- Sliding bearing for one end of an idle roll, pushed up its slot by a screw.
- Measure from the side plate's inner face, outward positive. The plate is 15 thick.
- Slot: 16 wide, round at the top, with floor corners of radius 4.2.
- Roll: shoulder at −2.75, journal 11.95 diameter, ending at 13.75. The shoulder must not rub on the plate.
- Screw: flat 5.5 mm tip at 7.5, pushing along the slot's middle with 1,000 N. The journal's axis must stand 10 above the tip.
- The two ends may be raised unequally, tilting the roll by up to 2.5°.
- Slow turning; oiled by hand through the slot.
- Two per machine, 4,000 a year.

A block that both slides and carries a journal suits phosphor bronze. Pressure on the journal is only about 6 MPa. I mill it from square bar, flanks and bore from one zero so that the bore sits central.

The body is 15.9 wide, 0.1 under the slot, and 14.5 long, so it ends inside the plate. The crown is round, like the slot's top, and leaves 1.95 of wall over the 12 mm bore. The foot is flat, 10 below the axis, which gives 4 mm of bronze under the bore for the screw tip. Its corners have a radius of 4.5 and clear the slot's 4.2.

A flange 2 thick and 1.5 proud all round lies between roll and plate. It takes the roll's shoulder and stops the block from passing out through the slot. A 3 mm hole in the crown lets oil in.

The part in FreeCAD (millimetres):

```python
"""Rear block. Slides in the rear slot on the thumbscrew's tip; its flange lies between roll and plate.

Its origin is on the bore's axis, on the flange's face toward the plate: at -0.375 from the plate's inner face
when the end play is shared equally. z points outward and y up the slot.
"""

import math

import FreeCAD as App
import Part
from FreeCAD import Vector

EDGE = 0.5  # chamfer on the bore's rim, toward the roll
PLATE_T = 15
SLOT_W = 16
REAR_JOURNAL_D = 12
BLOCK_W, BLOCK_FOOT, BLOCK_CORNER_R = SLOT_W - 0.1, 10, 4.5
BLOCK_FLANGE_T, BLOCK_LIP = 2, 1.5
BLOCK_L = PLATE_T - 0.5
OIL_HOLE_D, OIL_HOLE_Z = 3, BLOCK_L / 2


def arch(width, below, above, corner_r):
    """Outline of the block's body or its flange: a flat foot, and a round top centred at above."""
    x = width / 2
    r = corner_r
    d = r * (1 - math.sqrt(0.5))  # from the sharp corner to the middle of its arc, in x and y
    edges = [
        Part.LineSegment(Vector(-x, above, 0), Vector(-x, r - below, 0)),
        Part.Arc(Vector(-x, r - below, 0), Vector(d - x, d - below, 0), Vector(r - x, -below, 0)),
        Part.LineSegment(Vector(r - x, -below, 0), Vector(x - r, -below, 0)),
        Part.Arc(Vector(x - r, -below, 0), Vector(x - d, d - below, 0), Vector(x, r - below, 0)),
        Part.LineSegment(Vector(x, r - below, 0), Vector(x, above, 0)),
        Part.Arc(Vector(x, above, 0), Vector(0, above + x, 0), Vector(-x, above, 0)),
    ]
    return Part.Face(Part.Wire([e.toShape() for e in edges]))


def block_outline(lip=0):
    return arch(BLOCK_W + 2 * lip, BLOCK_FOOT + lip, 0, BLOCK_CORNER_R + lip)


block = block_outline().extrude(Vector(0, 0, BLOCK_L))
flange = block_outline(BLOCK_LIP).extrude(Vector(0, 0, BLOCK_FLANGE_T))
flange.translate(Vector(0, 0, -BLOCK_FLANGE_T))
block = block.fuse(flange).removeSplitter()

bottom = Vector(0, 0, -BLOCK_FLANGE_T)
block = block.cut(Part.makeCylinder(REAR_JOURNAL_D / 2, BLOCK_FLANGE_T + BLOCK_L, bottom))
rim = [e for e in block.Edges if e.CenterOfMass.isEqual(bottom, 1e-4)]
block = block.makeChamfer(EDGE, rim)

# Oil hole in the crown, reached through the slot when the roll is lowered
block = block.cut(Part.makeCylinder(OIL_HOLE_D / 2, BLOCK_W, Vector(0, 0, OIL_HOLE_Z), Vector(0, 1, 0)))

result = block
Part.show(result)
```
